A steriliser's deck of 1.5 mm 304 stainless sheet rests on soft buffers, and its front must be held down to the two front posts. Design the piece that does this, one on each side, 600 a year. It stays on the deck when that is lifted off. Take the deck's underside and the post's inner side face as datums. That face has a flat strip 16 mm wide from front to back, and it ends 44.5 mm below the deck. An M4 thread sits in it 68.5 mm below the deck and 7 mm from the strip's rear edge. The screw is driven from the cabinet's middle. The deck's round opening comes no closer than 36 mm to the post's face. Someone closing the lid may pull up on the deck with 60 N, and one piece should hold that alone. Steam and ethanol may reach it.

The post stops 44.5 mm short of the deck, so a small angle has to bridge the gap. Its long leg hangs 76.5 mm below the deck, the last 32 mm of it on the post's face, and has a 4.5 mm hole for the M4 screw, 8 mm above its end. The short leg, 18 mm overall, turns toward the middle of the cabinet and lies flat under the deck for the spot weld. It stays well short of the round opening.

A width of 14 mm fits the post's 16 mm flat and leaves room for the screw's 7.6 mm head. In 2 mm sheet, a 60 N pull about 10 mm from the long leg gives at most 60 × 10 / (9.5 × 2² / 6) = 95 MPa across the hole, which 304 stainless stands.

Laser cutting and one fold make it, and tumbling takes off the burrs. The same piece, turned round, serves the other side.

The model, in CadQuery:

```python
"""Deck tab.

The deck's underside lies on z = 0 and the post's face on x = 2; the cabinet's middle is toward -x.
"""

import cadquery as cq

DECK = 760
SKIN = 1.5
UPRIGHT_T = 2
TAB_SCREW_Z = 690

t = UPRIGHT_T
inner = 1
r = (inner + 1) * t
bottom = TAB_SCREW_Z - 8 - DECK + SKIN

p = (
    cq.Workplane("XZ")
    .moveTo(t, bottom)
    .lineTo(t, -r)
    .tangentArcPoint((t - r, 0), relative=False)
    .lineTo(-16, 0)
    .lineTo(-16, -t)
    .lineTo(t - r, -t)
    .tangentArcPoint((0, -r), relative=False)
    .lineTo(0, bottom)
    .close()
    .extrude(7, both=True)
)

screw_hole = (
    cq.Workplane("YZ", origin=(0, 0, TAB_SCREW_Z - DECK + SKIN))
    .circle(4.5 / 2)
    .extrude(15, both=True)
)

result = p.cut(screw_hole)
```
